- Outer cheek of a swinging track arm that lifts a firefighting robot. A matching inner cheek stands 38 mm away.
- Datum: pivot centre, y toward the tip.
- Pivot: ball bearing, 58 mm outside, 7 mm wide, whose outer ring must not creep.
- Tip roller: M8 screw at y = 513.8, adjustable from 20 mm back to 10 mm out.
- Spacers tapped M6 at (±79.4, 118.0), (±57.4, 265.4), (±39.6, 384.1), (0, 266) and (0, 384).
- A belt runs round radii of 117 mm at the pivot and 41 mm at the tip; the cheek stays inside it.
- A spanner must reach a bolt head at y = 428 to 434, which moves with the tip.
- Load: 1.74 kN across the tip, shared by both cheeks.
- Mud, water, grit; 240 a year.

The cheek is a flat beam inside a belt loop, so it is laser cut from 6 mm 6061-T6. Its outline follows the belt 3 mm inside, with radii of 114 and 38 mm, which uses nearly all the depth available.

Four side windows save mass near the middle, where bending does little. At the widest, y = 150, strips about 27 mm wide remain at the edges. Half the tip load, 871 N at 364 mm, gives 317 N m and about 14 MPa there, before local bending of the strips. A fifth window, from y = 403 to 449, lets the spanner follow the bolt through its whole travel.

Only the bearing seat needs machining. It is bored to 57.98 mm, a light press at room temperature. That alone does not stop the outer ring creeping: at this size aluminium outgrows steel by about 0.7 µm per degree, so the 20 µm of grip is gone near 50 °C, which a plate beside a fire will pass. So the ring is fitted with retaining compound, of a medium-strength grade that still lets a worn bearing be pressed out. This is done after powder coating, since the oven would spoil the bearing's seals. The tip screw gets an 8.5 mm slot with 30 mm of travel, and the eight spacer screws get 6.6 mm holes. The edges of outline, windows and slot are broken by 0.3 mm before powder coating, since hands reach through the windows. The bearing seat is masked, since a coat of powder is several times thicker than the press is deep.

The model, in CadQuery:

```python
"""Outer flipper plate."""

import math
import cadquery as cq


def sin(a):
    return math.sin(math.radians(a))


def cos(a):
    return math.cos(math.radians(a))


def polar(r, a, about=(0, 0)):
    return (about[0] + r * cos(a), about[1] + r * sin(a))


def both_ends(half):
    """A row of points and its mirror image in x, as one row."""
    return [*half, *[(-x, z) for x, z in reversed(half) if x]]


CLEAR = {3: 3.4, 4: 4.5, 5: 5.5, 6: 6.6, 8: 9, 10: 11, 12: 13.5}
BEARINGS = {"Roller": (15, 32, 9), "Cross shaft": (25, 52, 18), "Axle": (35, 62, 14), "Flipper": (45, 58, 7), "Tube": (60, 95, 18), "Swivel": (90, 115, 13)}
FLIPPER_SEAT = BEARINGS["Flipper"][1] - 0.02  # N7, in the outer plate; masked from the powder coat, and the ring fitted with retaining compound
TRACK_R = 117
FLIPPER_L = 513.8
TIP_R = 41
PLATE_T = 6
PLATE_INSET = 3
EDGE_BREAK = 0.3  # on the cut edges that a hand meets
TAPER = math.degrees(math.asin((TRACK_R - TIP_R) / FLIPPER_L))
GUIDE_HOLES = (105, 254, 374)
GUIDE_HOLE_IN = 21
EDGE_SCREWS = [polar(s, 90 + TAPER, polar(TRACK_R - GUIDE_HOLE_IN, TAPER)) for s in GUIDE_HOLES]
JACK_AT = 384
TIP_TRAVEL = (-20, 10)
SPACERS_AT = [*both_ends(EDGE_SCREWS), (0, 266)]
FLIPPER_WINDOWS = [[(10, 150), (66, 150), (52, 247), (10, 247)], [(9, 286), (44, 286), (33, 366), (9, 366)]]
TOP_WINDOW = both_ends([(22, 403), (13, 449)])


def band(more=0):
    """The plate inside a band that is drawn round the two wheels, grown by more."""
    root_r, tip_r = TRACK_R + more, TIP_R + more
    tip = (0, FLIPPER_L)
    return (
        cq.Workplane("XY")
        .moveTo(*polar(root_r, 180 - TAPER))
        .threePointArc((0, -root_r), polar(root_r, TAPER))
        .lineTo(*polar(tip_r, TAPER, tip))
        .threePointArc((0, FLIPPER_L + tip_r), polar(tip_r, 180 - TAPER, tip))
        .close()
        .extrude(PLATE_T)
    )


bore = FLIPPER_SEAT

plate = band(-PLATE_INSET)
for window in (TOP_WINDOW, *FLIPPER_WINDOWS, *[[(-x, y) for x, y in w] for w in FLIPPER_WINDOWS]):
    plate = plate.cut(cq.Workplane("XY").polyline(window).close().extrude(PLATE_T).edges("|Z").fillet(4))

slot = (
    cq.Workplane("XY", origin=(0, FLIPPER_L + sum(TIP_TRAVEL) / 2, 0))
    .slot2D(TIP_TRAVEL[1] - TIP_TRAVEL[0] + 8.5, 8.5, 90)
    .extrude(PLATE_T)
)
plate = plate.cut(slot).faces("|Z").edges().chamfer(EDGE_BREAK)

result = (
    plate.faces(">Z")
    .workplane(origin=(0, 0, PLATE_T))
    .hole(bore)
    .pushPoints([*SPACERS_AT, (0, JACK_AT)])
    .hole(CLEAR[6])
)
```
